- Closes the root of a plug-in outer wing panel, aligns its tubes and locks it to the centre wing.
- Datum: joint face; y aft from the leading edge, z up from the chord line.
- Carbon tubes of the panel pass through: 13.9 mm at y 58, z 4.9, and 7.7 mm at y 140, z 6.7. They slide into close sleeves in the centre wing.
- The centre wing has a pocket 12.4 wide and 6.2 high at y 165, z 4.4, 30 deep. An M3 screw comes down into it from above, 7.3 behind the joint face.
- A connector 10 x 4.5 sits at y 84, z 6.2.
- Skins 0.5 thick above and below, over an aerofoil 240 x 28.
- The screw must hold a 0.6 kg panel against 3 g outward.
- Rigged many times a week by hirers, outdoors. 200 a year.

The screw only has to stop the panel from sliding out: 0.6 x 9.81 x 3 = 18 N. A tongue on the rib enters the pocket and takes the screw in a brass M3 insert, since a thread in plastic wouldn't last through such frequent rigging. The tongue is 12 x 6 mm. Beside the insert's 4 mm hole 48 mm² remain, so the pull is 0.4 MPa, low enough even across printed layers. Its end is chamfered 0.8 mm to find the pocket.

Rib and tongue are one ASA print; ASA stands the sun. The rib is 12.2 mm thick, to hold the tubes square. Their seats are reamed to 14.0 and 7.8 mm in a jig, because the tubes must meet the sleeves without binding.

The face stands 0.2 mm out of the skins, so the joint closes on the ribs and not on thin edges. Away from tubes, connector and tongue the rib is hollow, with 1.6 mm walls for the skins' glue.

CAD program (OpenSCAD, mm):

```openscad
// Wing root left. x runs outboard from the skins' edge; the joint face lies at x = -0.2.

$fn = 96;

BOND = 0.1;  // epoxy line under a skin
BUTT = 0.2;  // a panel's root rib stands so far out of its skins
INSERT_D = 4;
CHORD = 240;
THICK = 28;
LIFT = 3;  // height of the camber line at the hinge
CORE_TAIL = 14;
REAR_TUBE_Y = 140;
REAR_TUBE_D = 7.7;
SEAT_PLAY = 0.1;
LEAD_Y = 84;
FLAP = 30;  // hinge to trailing edge
HINGE_H = 4.5;  // half thickness at the hinge
EDGE_H = 0.7;  // half thickness at the trailing edge
ROOT_W = 12;
TONGUE = [14, 12, 6];
TONGUE_CHAMFER = 0.8;
LOCK_X = 7.5;
PLUG = [8, 10, 4.5];  // wing plug
PLUG_PLAY = 0.3;
BLOCK_WALL = 1.6;
BLOCK_END = 208;

// The wing: x from its root, y aft, z up. Pairs are [root, end].
LENGTH = 845;
TAIL = [CHORD, 120];
THICKS = [THICK, 15];
WALL = 0.5;
SPAR_Y = 58;
SPAR_D = 13.9;
SPAR_END = 484;
TONGUE_Y = 165;

eps = 0.01;

function steps(a, b, count) = [for (k = [0 : count]) a + (b - a) * k / count];

function reverse(list) = [for (i = [len(list) - 1 : -1 : 0]) list[i]];

// Cubic from a to b with end slopes m and n, t from 0 to 1
function hermite(a, b, m, n, t) =
    (1 + 2 * t) * pow(1 - t, 2) * a + t * pow(1 - t, 2) * m
    + t * t * (3 - 2 * t) * b + t * t * (t - 1) * n;

// Height at x of a curve through the points that never overshoots them
function height_on(points, x) =
    let (
        last = len(points) - 2,
        rates = [for (i = [0 : last])
            (points[i + 1][1] - points[i][1]) / (points[i + 1][0] - points[i][0])],
        slopes = [
            rates[0],
            for (i = [1 : last])
                let (a = rates[i - 1], b = rates[i])
                a * b > 0 ? 2 * a * b / (a + b) : 0,
            rates[last]
        ],
        k = min(max(len([for (p = points) if (p[0] <= x) 1]) - 1, 0), last),
        h = points[k + 1][0] - points[k][0]
    )
    hermite(points[k][1], points[k + 1][1], h * slopes[k], h * slopes[k + 1], (x - points[k][0]) / h);

// Tangents of the cubic spline through p, last one first.
// Those at the ends come from the cubic through the four nearest points.
function tangents(p) =
    let (
        n = len(p) - 1,
        first = (-11 * p[0] + 18 * p[1] - 9 * p[2] + 2 * p[3]) / 6,
        last = (11 * p[n] - 18 * p[n - 1] + 9 * p[n - 2] - 2 * p[n - 3]) / 6,
        c = [for (i = 0, f = 0; i < n; i = i + 1, f = 1 / (4 - f)) f],
        d = [for (i = 0, v = first; i < n; i = i + 1,
                  v = i < n ? (3 * (p[i + 1] - p[i - 1]) - v) * c[i] : v) v]
    )
    [for (i = n, m = last; i >= 0; i = i - 1, m = i >= 0 ? d[i] - c[i] * m : m) m];

// Smooth curve through the points, as a finer list of points
function spline(p, count = 14) =
    let (n = len(p) - 1, m = tangents(p))
    [
        for (i = [0 : n - 1], k = [0 : count - 1])
            hermite(p[i], p[i + 1], m[n - i], m[n - i - 1], k / count),
        p[n]
    ];

function naca(thick, u) =
    5 * thick * (0.2969 * sqrt(u) - 0.126 * u - 0.3516 * pow(u, 2) + 0.2843 * pow(u, 3) - 0.1015 * pow(u, 4));

function foil_height(chord, thick, side, s) =
    let (fore = chord - FLAP)
    s >= fore
        ? (LIFT + side * (HINGE_H - EDGE_H)) * (chord - s) / FLAP + side * EDGE_H
        : LIFT * s * (chord - s) / (fore * FLAP)
          + side * (naca(thick, s / chord) + (HINGE_H - naca(thick, fore / chord)) * pow(s / fore, 3));

// Upper (side 1) or lower (-1) curve of a four-digit aerofoil that ends in the wedge which all control surfaces share
function foil(chord, thick, side, inset = 0) =
    let (fore = chord - FLAP)
    [
        [inset, 0],
        for (s = concat([for (k = [1 : 16]) fore * (k / 16) * (k / 16)], [chord - FLAP / 2, chord]))
            let (
                z = foil_height(chord, thick, side, s),
                slope = (foil_height(chord, thick, side, s + 0.01)
                         - foil_height(chord, thick, side, s - 0.01)) / 0.02,
                shift = side * inset / norm([1, slope])
            )
            [s + (s < fore ? shift * slope : 0), z - shift]
    ];

function taper(pair, x) = pair[0] + (pair[1] - pair[0]) * x / LENGTH;

// One curve [y, z] of the wing at x
function section(x, side, inset = 0) =
    let (
        a = foil(TAIL[0], THICKS[0], side, inset),
        b = foil(TAIL[1], THICKS[1], side, inset)
    )
    [for (i = [0 : len(a) - 1]) taper([a[i], b[i]], x)];

function camber(x, y) = (height_on(section(x, 1), y) + height_on(section(x, -1), y)) / 2;

function hinge_y(x) = taper(TAIL, x) - FLAP;

function without_last(list) = [for (i = [0 : len(list) - 2]) list[i]];

SPAR = [SPAR_Y, camber(SPAR_END / 2, SPAR_Y)];
REAR_TUBE = [REAR_TUBE_Y, camber(0, REAR_TUBE_Y)];
PLUG_AT = [LEAD_Y, camber(0, LEAD_Y)];
TONGUE_Z = camber(0, TONGUE_Y) - 1.5;

UPPER = section(ROOT_W, 1, WALL + BOND);
LOWER = section(ROOT_W, -1, WALL + BOND);

// The face between the two curves, cut off square at end
module rib_outline(end) {
    difference() {
        // both curves share their first point
        polygon(concat(
            spline(without_last(UPPER)),
            without_last(reverse(spline(without_last(LOWER))))
        ));
        translate([end, -50]) square(100);
    }
}

// What is left hollow in the block at the root
module root_pockets() {
    spans = [
        [UPPER[0][0] + 5, SPAR_Y - SPAR_D / 2 - 3],
        [TONGUE_Y + 8, min(hinge_y(0) - 4, BLOCK_END - 4)],
        [LEAD_Y + 7, REAR_TUBE_Y - 7]
    ];
    for (span = spans) {
        ys = steps(span[0], span[1], 8);
        upper = [for (y = ys) [y, height_on(UPPER, y) - BLOCK_WALL]];
        lower = [for (y = ys) [y, height_on(LOWER, y) + BLOCK_WALL]];
        polygon(concat(spline(lower), reverse(spline(upper))));
    }
}

// Seats of the tubes and the plug
module root_holes() {
    translate(SPAR) circle(d = SPAR_D + SEAT_PLAY);
    translate(REAR_TUBE) circle(d = REAR_TUBE_D + SEAT_PLAY);
    translate(PLUG_AT) square([PLUG[1] + PLUG_PLAY, PLUG[2] + PLUG_PLAY], center = true);
}

// Tongue with its inner end chamfered, from x = -TONGUE[0] to 0
module tongue() {
    c = TONGUE_CHAMFER;
    translate([0, TONGUE_Y, TONGUE_Z])
        hull() {
            translate([c - TONGUE[0], -TONGUE[1] / 2, -TONGUE[2] / 2])
                cube([TONGUE[0] - c, TONGUE[1], TONGUE[2]]);
            translate([-TONGUE[0], c - TONGUE[1] / 2, c - TONGUE[2] / 2])
                cube([TONGUE[0], TONGUE[1] - 2 * c, TONGUE[2] - 2 * c]);
        }
}

// Closes the wing's root, and carries the tongue that its lock screw goes into.
module panel_root() {
    translate([-BUTT, 0, 0])
        rotate([90, 0, 90])
            linear_extrude(height = ROOT_W + BUTT, convexity = 10)
                difference() {
                    rib_outline(min(hinge_y(ROOT_W) + CORE_TAIL, BLOCK_END));
                    root_holes();
                    root_pockets();
                }
    difference() {
        tongue();
        translate([-LOCK_X, TONGUE_Y, TONGUE_Z])
            cylinder(d = INSERT_D, h = TONGUE[2] + 2 * eps, center = true);
    }
}

panel_root();
```
